Design the removable side skin for the bow bay of a round underwater vehicle, 450 mm in diameter. It lies on two frames of 220 mm radius, whose middles are 352 mm apart, and each offers M4 threads 26° above and below the level. The skin fills the opening between neighbours 371 mm apart along the hull, the first of them 9 mm aft of the aft frame's middle. Above and below, the next skins begin 135 mm from the axis, and end in upright edges 177 mm to each side of it. Lift pieces are bonded inside it. Water stands on both faces, the outside must be smooth, and hands lift it off on deck. Six are needed a year.

With water on both sides the panel needs no strength for depth. It needs to be stiff between its frames, smooth, and safe to handle.

It is aluminium 5052-H32 sheet, which rolls well and stands up to sea water: laser-cut, rolled to the hull's radius, drilled and painted. The 5 mm thickness fills the step from the frames at 220 mm to the skin at 225. It also takes flush screws: an M4 countersink is 2.2 mm deep and leaves 2.8 mm of metal under it, where 3 mm sheet would leave only 0.8.

The panel is 368 mm long, for a gap of 2 mm aft and 1 mm forward. It spans 36.4° each way from the level. The neighbours' upright edges meet the hull's surface at 38.1°, so the gap there is nearly 7 mm outside and 3.6 mm at its narrowest. It runs along the hull, with the flow. Four screws hold it. A 0.3 mm break on the outline of both faces takes the sharpness off for hands and paint.

CAD program (CadQuery, mm):

```python
"""Bay panel, drawn at the top of the hull, with z up through its middle; on the vehicle it is turned 90 degrees to the side.
The hull's axis is y, which points forward, and the aft frame's middle is at y = 1608."""

import math
import cadquery as cq

SIDES = (-1, 1)
CLEAR = {3: 3.4, 4: 4.5, 5: 5.5, 6: 6.6, 8: 9, 10: 11, 12: 13.5, 16: 17}  # ISO 273
SUNK_HEAD = 2.24  # ISO 10642, in diameters
EDGE_BREAK = 0.3  # on the cut edges of sheet that is too large to tumble

HULL_R = 225
SEAM = 2
BAY_AFT = 1600
BAY_FORE = 1970
FRAME_T = 20
BAY_FRAME_T = 16
BOW_FRAME_Y = (BAY_AFT + BAY_FRAME_T / 2, BAY_FORE - FRAME_T / 2)
PANEL_T, PANEL_ANGLE, PANEL_SCREW_ANGLE = 5, 36.4, 26
PANEL_SCREW = 4


def polar(r, angle):
    """A point in x and z, at an angle from the top of the hull."""
    a = math.radians(angle)
    return r * math.sin(a), r * math.cos(a)


def rolled_sheet(t, angle, aft, fore):
    inner_r = HULL_R - t
    return (
        cq.Workplane("XZ", origin=(0, fore - SEAM / 2, 0))
        .moveTo(*polar(HULL_R, -angle))
        .threePointArc((0, HULL_R), polar(HULL_R, angle))
        .lineTo(*polar(inner_r, angle))
        .threePointArc((0, inner_r), polar(inner_r, -angle))
        .close()
        .extrude(fore - aft - SEAM)
    )


piece = rolled_sheet(PANEL_T, PANEL_ANGLE, BAY_AFT, BAY_FORE)

# the sheet's outline, on both faces
piece = piece.faces("%CYLINDER").edges().chamfer(EDGE_BREAK)

# countersunk screws into the frames
for s in SIDES:
    x, z = polar(HULL_R, s * PANEL_SCREW_ANGLE)
    plane = cq.Plane(origin=(x, 0, z), xDir=(0, 1, 0), normal=(x, 0, z))
    piece = (
        piece.copyWorkplane(cq.Workplane(plane))
        .pushPoints([(y, 0) for y in BOW_FRAME_Y])
        .cskHole(CLEAR[PANEL_SCREW], round(SUNK_HEAD * PANEL_SCREW, 2), 90, depth=PANEL_T + 1)
    )

result = piece
```
